Two screws hold a camera bracket to the tilt drive of an underwater vehicle. This piece goes under their heads, on the bracket's outer face.

- The bracket's arm there is 12 mm thick and 20 mm wide, and ends 19 mm above the tilt axis. Behind it is the drive's output flange, 42 mm in diameter.
- Two M5 × 25 cap screws, 11 mm above and below the tilt axis, go through into threads 14 mm deep.
- Cables 5 mm thick hang in loops close by: nothing may catch them, and the screw heads must not stand out.
- At most 12 mm may be added outside the bracket.
- 40 a year, for use in sea water.

Loose cables decide the shape: a smooth disc, cut to the width of the arm, with the screw heads sunk in it. It is turned from 6061-T6 bar, milled flat on two sides, drilled, and anodised like the metal around it.

At 8 mm thick it has room for 5 mm deep counterbores, which bring the M5 heads flush, and keeps 3 mm of metal under them. The screws then pass 3 + 12 mm and enter the drive's threads by 10 mm, two diameters, without touching bottom. The counterbores are 10 mm wide for an 8.5 mm head.

The disc is 38 mm across, which leaves 3 mm of metal beyond each counterbore, and its two flats are 20 mm apart, flush with the arm's sides. Its outer edge has a 2 mm chamfer, carried along the flats, over which a cable slides.

A full disc of 46 mm would shield the output flange from knocks, but could catch a cable behind its rim. It would stand 13 mm past the arm on either side and 4 mm past its end, and the slot between rim and flange would be 12 mm wide, room enough for a 5 mm cable to hook in. The flange needs no guard from it, as the drive's body just behind is 64 mm wide. The arm's end is rounded by 3 mm, but with the disc's own 0.5 mm bevel that leaves a notch of only 3.5 mm under the disc's edge, too narrow for the cable.

The part in CadQuery (millimetres):

```python
"""Tilt hub."""

import cadquery as cq

CLEAR = {2: 2.4, 2.5: 2.9, 3: 3.4, 4: 4.5, 5: 5.5, 6: 6.6, 8: 9}
HUB_T = 8
CRADLE_T = 20  # the width of the bracket's arm
TILT_SCREWS = (-11, 11)


def make_tilt_hub():
    """Its flats lie flush with the arm's sides, so that no cable hooks in behind it."""
    disc = (
        cq.Workplane("XY")
        .circle(38 / 2)
        .extrude(HUB_T)
        .faces("<Z").edges().chamfer(0.5)
        .faces(">Z").edges().chamfer(2)
    )
    return (
        cq.Workplane("XY")
        .box(CRADLE_T, 2 * 38, HUB_T, centered=(True, True, False))
        .edges("|Y and <Z").chamfer(0.5)
        .edges("|Y and >Z").chamfer(2)
        .intersect(disc)
        .faces(">Z").workplane(origin=(0, 0, HUB_T))
        .pushPoints([(0, y) for y in TILT_SCREWS])
        .cboreHole(CLEAR[5], 10, 5)
    )


result = make_tilt_hub()
```
